Design the upper plate of a film frame. Its underside is z = 0 and the mast column's axis is the origin.

It ties together the tops of three roller axles, M6 at (-42, 234), (136, 234) and (-30, 170), and sits on a frame lip with M6 threads at x = -100, 0 and 100, y = 108. The frame is 260 mm wide.

A film brake hangs beneath on four M5 screws at x = 16 and 92, y = 155.5 and 184.5. It presses on the roller at (-30, 170) with 314 N, 9 mm below the plate's underside. A guide boss with an 18 mm spigot stands at (-195, 168), square to the plate; through it the film core can push up with 100 N.

On top go a cable gland at (7, 135), whose nut is 25.4 mm over its corners, with M4 screws 28 mm to either side, and a sensor bracket on M4 at (110, 131) and (118, 140). Past the axle at x = 136, stay within 18 mm towards the diagonal (+x, +y). 150 a year.

Everything meets this plate at one level, so it stays flat: 6 mm steel, laser-cut and zinc-plated. The thickness gives the M4 threads six millimetres, so these screws need no nuts.

The brake's 314 N runs from its four screws to the roller's axle along the plate, where the plate is stiffest. Its line lies 12 mm below the plate's middle, which adds up to 3.8 N m of bending. Beside the gland's hole, where some 130 mm of width is left, that is 5 MPa.

On the left a tongue narrows towards the boss. With 100 N acting 65 mm outside the frame, the plate sees 6.5 N m at the tongue's root. Over its 162 mm width that is 7 MPa. The boss gets an 18.3 mm hole and is welded in.

On the right a small ear carries the outer axle. Its corner is rounded to 15 mm about that axle, inside the limit. The gland's nut passes through a 27 mm hole, so the gland can be fitted to its own small cover and lifted out with its cable.

The part in build123d (millimetres):

```python
"""Frame top."""

import math
from build123d import *

FILM_TURN, ROLL_X, ROLL_Y = 45, -195, 168
FRAME_W = 260
FRAME_Y = 88
TOP_T = 6
PLATE_X, PLATE_FRONT, PLATE_BACK = FRAME_W / 2 + 1, 2 * ROLL_Y - FRAME_Y + 1, FRAME_Y - 1
TOP_SCREWS = [(x, FRAME_Y + 20) for x in (-100, 0, 100)]
GLAND_AT = (7, 135)
GLAND_SCREWS = 56
EYE_AT = Location((140, 112, 0), (0, 0, 90 - FILM_TURN))
HOOD_SCREWS = [(x, 35) for x in (-8, 4)]
BOSS_SPIGOT = 18
IDLER_EDGE = 15
ROLLER_AT, IDLERS = (-30, 170), [(x, PLATE_FRONT - IDLER_EDGE) for x in (-42, 136)]  # the film wraps half the roller between them
BRAKE_X = 4
BRAKE_SCREWS = [(x, k * 14.5) for x in (12, 88) for k in (-1, 1)]
GLAND_TAPS, HOOD_TAPS = [(GLAND_AT[0] + k * GLAND_SCREWS / 2, GLAND_AT[1]) for k in (-1, 1)], [tuple((EYE_AT * Pos(*p)).position)[:2] for p in HOOD_SCREWS]
TOP_TAPS = {4: GLAND_TAPS + HOOD_TAPS}
CLEAR = {3: 3.4, 4: 4.5, 5: 5.5, 6: 6.6, 8: 9}


def outline(*corners):
    """A face through corners (x, y), or (x, y, radius) where it is rounded."""
    points, turns, edges = [Vector(c[0], c[1]) for c in corners], [], []
    for k, (corner, p) in enumerate(zip(corners, points)):
        a, b = (points[k - 1] - p).normalized(), (points[(k + 1) % len(points)] - p).normalized()
        r, half = corner[2] if len(corner) > 2 else 0, math.radians(a.get_angle(b)) / 2
        back = r / math.tan(half)
        turns.append((p + a * back, p + (a + b).normalized() * (r / math.sin(half) - r), p + b * back) if r else (p, None, p))
    for (start, middle, end), following in zip(turns, turns[1:] + turns[:1]):
        if middle is not None:
            edges.append(Edge.make_three_point_arc(start, middle, end))
        if (following[0] - end).length > 1e-6:
            edges.append(Edge.make_line(end, following[0]))
    return Face(Wire(edges))


def drill(d, places, plane=Plane.XY, depth=None):
    """Holes square to a plane: through, or depth to each side of it."""
    with Locations(*[plane.location * Pos(*p) for p in places]):
        Hole(d / 2, depth)


def idler_ear():
    """Corners of the ear that carries the outer axle, at x = 136."""
    x, y = IDLERS[1]
    return [(x + IDLER_EDGE, y - IDLER_EDGE, 10), (x + IDLER_EDGE, y + IDLER_EDGE, IDLER_EDGE)]


with BuildPart() as top:
    with BuildSketch():
        add(outline((PLATE_X, PLATE_BACK, 6), (PLATE_X, PLATE_FRONT - 2 * IDLER_EDGE, 6), *idler_ear(), (-PLATE_X, PLATE_FRONT, 10), (ROLL_X - 34, ROLL_Y, 22), (-PLATE_X, PLATE_BACK, 10)))
    extrude(amount=TOP_T)
    drill(CLEAR[6], IDLERS + [ROLLER_AT] + TOP_SCREWS)
    drill(CLEAR[5], [(BRAKE_X + x, ROLLER_AT[1] + y) for x, y in BRAKE_SCREWS])
    drill(BOSS_SPIGOT + 0.3, [(ROLL_X, ROLL_Y)])
    drill(27, [GLAND_AT])  # room for the gland's nut
    for thread, places in TOP_TAPS.items():
        drill(thread, places)

result = top.part
```
